This part holds a 200 g drone camera unit in its socket and lets finger and thumb lock it. Datum: the pan drive's mounting face, on its axis, z up.

- Drive: 28 mm across, hanging below z = 0; it turns from z = -5.1 to -15.5. Three M2 threads at 11.5 mm radius (90°, 210°, 330°); leads leave at (0, -7.8).
- Slip ring above: 12.5 mm across, its neck passing down the axis.
- Socket plate: z = -12 to -10, bore 34.6 mm. Gates reach 20.5 mm radius at 60°, 180° (10 mm wide) and 300° (14 mm). Tracks 3.5 mm high end 30° clockwise of them.
- Socket sides are open beyond 25.8 mm radius, within 29° of 0° and 180°.
- M3 thumb screw: 90°, z = -8.3.
- Two contact blocks, 7.8 x 4.2 x 4 mm, tops at z = 5, radius 12.1 mm, at 0° and 120°.
- No rattle; 3 g landings. 150 a year.

The gates call for a bayonet. With lugs, grips and pockets on one small body, sintered PA12 avoids both a mould and many milling set-ups.

Three lugs, 2.5 mm thick, rest on the plate; two are 9 mm wide and one 13 mm, so the unit enters one way only. Their leading edges rise 0.8 mm over 2.5 mm to climb on to the plate. A 3 g landing loads them with 6 N in all, which even one could bear.

A 44 mm flange stays 1 mm below the plate. A 1.5 mm foam washer squeezed between them draws the lugs down and stops rattle.

The body is 34 mm across. Its bore is 28.5 mm at the drive's fixed end and 29.6 mm round the turning part, which leaves 0.8 mm a side. The 2 mm roof carries the drive's screws, a collar for the slip ring and 1 mm deep pockets that locate the contacts.

Two ribbed paddles at 29.5 mm radius reach out through the socket's open sides.

The model, in FreeCAD:

```python
"""Pan housing. The drive's mounting face, the brief's z = 0, lies here at z = 133 (PAN_Z); axis and angles are the same."""

import math
import FreeCAD as App
import Part
from FreeCAD import Vector


def sin(angle):
    return math.sin(math.radians(angle))


def cos(angle):
    return math.cos(math.radians(angle))


def polar(radius, *angles):
    return [(radius * cos(a), radius * sin(a)) for a in angles]


PAN_Z = 133
M2_FREE = 2.4
M3_FREE = 3.4
PRINT_PLAY = 0.25
DRIVE_D = 28
DRIVE_FIXING = polar(11.5, 90, 210, 330)
DRIVE_LEAD = (0, -7.8)
DRIVE_WALL = 2
MOUNT_BOTTOM = 118
MOUNT_PLATE = 121
BUFFER_Z = MOUNT_PLATE + DRIVE_WALL
HOUSING_D, LUG_R, LUG_T, LUG_TURN, THUMB_Z = 34, 20, 2.5, 30, 124.7
LUGS, LUG_RAMP = {30: 9, 150: 9, 270: 13}, (2.5, 0.8)  # angle and width: the wide one fits one gate only
PADDLE_IN, PADDLE_OUT, PADDLE_TOP, PADDLE_HALF, PADDLE_RIBS = 26.8, 29.5, 127, 12, 5  # finger and thumb turn the bayonet by them
SLIP_D = 12.5
SLIP_SEAT = 4
FLANGE_D, FOAM_T = 44, 1  # the foam is 1.5 thick when free, and draws the lugs down on the socket's plate
CONTACT_R = 12.1
CONTACT_L = 7.8
CONTACT_W = 4.2
CONTACT_H = 4
CONTACT_ANGLES, CONTACT_SINK, CONTACT_PLAY = (0, 120), 1, 0.1  # two blocks of three ways, each half in a pocket: pins stray 1 mm at worst on pads 2.2 long
CONTACT_Z = PAN_Z + DRIVE_WALL - CONTACT_SINK + CONTACT_H
ORIGIN, UP = Vector(0, 0, 0), Vector(0, 0, 1)
CONTACTS = [
    App.Placement(ORIGIN, App.Rotation(UP, angle)) * App.Placement(Vector(CONTACT_R, 0, CONTACT_Z), App.Rotation())
    for angle in CONTACT_ANGLES
]


def posts(d, z0, z1, places=((0, 0),)):
    """Round bosses or holes, from z0 to z1."""
    return [Part.makeCylinder(d / 2, abs(z1 - z0), Vector(x, y, min(z0, z1))) for x, y in places]


def block(xs, ys, zs, at):
    """A rectangular pad or pocket."""
    sizes = [abs(b - a) for a, b in (xs, ys, zs)]
    box = Part.makeBox(*sizes, Vector(min(xs), min(ys), min(zs)))
    return box.transformed(at.toMatrix())


def about(half):
    return -half, half


def sector(inner, outer, start, end, z0, z1):
    wedge = Part.makeCylinder(outer, z1 - z0, Vector(0, 0, z0), UP, end - start)
    wedge.rotate(ORIGIN, UP, start)
    return wedge.cut(Part.makeCylinder(inner, z1 - z0, Vector(0, 0, z0)))


top, bottom, (run, rise) = PAN_Z + DRIVE_WALL, MOUNT_BOTTOM + 0.2, LUG_RAMP
solids, cuts = [], []

lug_limit = posts(2 * LUG_R - 0.6, BUFFER_Z, top)[0]
for angle, width in LUGS.items():
    outline = [(-width / 2, rise), (run - width / 2, 0), (width / 2, 0), (width / 2, LUG_T), (-width / 2, LUG_T)]
    points = [Vector(0, y, BUFFER_Z + z) for y, z in outline]
    lug = Part.Face(Part.makePolygon(points + points[:1])).extrude(Vector(LUG_R, 0, 0))
    lug.rotate(ORIGIN, UP, angle)
    solids.append(lug.common(lug_limit))
solids += posts(HOUSING_D, MOUNT_PLATE - FOAM_T, top)
solids += posts(FLANGE_D, bottom, MOUNT_PLATE - FOAM_T)
for middle in (-LUG_TURN / 2, 180 - LUG_TURN / 2):
    start, end = middle - PADDLE_HALF, middle + PADDLE_HALF
    solids.append(sector(HOUSING_D / 2, PADDLE_OUT, start, end, bottom, MOUNT_PLATE - FOAM_T))
    solids.append(sector(PADDLE_IN, PADDLE_OUT, start, end, bottom, PADDLE_TOP))
    cuts += posts(1.6, bottom, PADDLE_TOP, polar(PADDLE_OUT + 0.1, *(middle + PADDLE_HALF * (2 * k / PADDLE_RIBS - 1) for k in range(1, PADDLE_RIBS))))
solids += posts(SLIP_D + 3, top, top + SLIP_SEAT)

for place in CONTACTS:
    cuts.append(block(about(CONTACT_L / 2 + CONTACT_PLAY), about(CONTACT_W / 2 + CONTACT_PLAY), (-CONTACT_H, 0), place))
cuts += posts(DRIVE_D + 1.6, MOUNT_BOTTOM, PAN_Z - 2)
cuts += posts(DRIVE_D + 2 * PRINT_PLAY, MOUNT_BOTTOM, PAN_Z)
cuts += posts(SLIP_D + 2 * PRINT_PLAY, top, top + SLIP_SEAT)
cuts += posts(7, PAN_Z, top)
cuts += posts(M2_FREE, PAN_Z, top, DRIVE_FIXING)
cuts += posts(4, PAN_Z, top + SLIP_SEAT, [DRIVE_LEAD])
cuts.append(Part.makeCylinder((M3_FREE + 0.2) / 2, LUG_R - DRIVE_D / 2, Vector(0, DRIVE_D / 2, THUMB_Z), Vector(0, 1, 0)))

housing = solids[0].multiFuse(solids[1:]).removeSplitter()
for hole in cuts:
    housing = housing.cut(hole)

result = housing.removeSplitter()
Part.show(result)
```
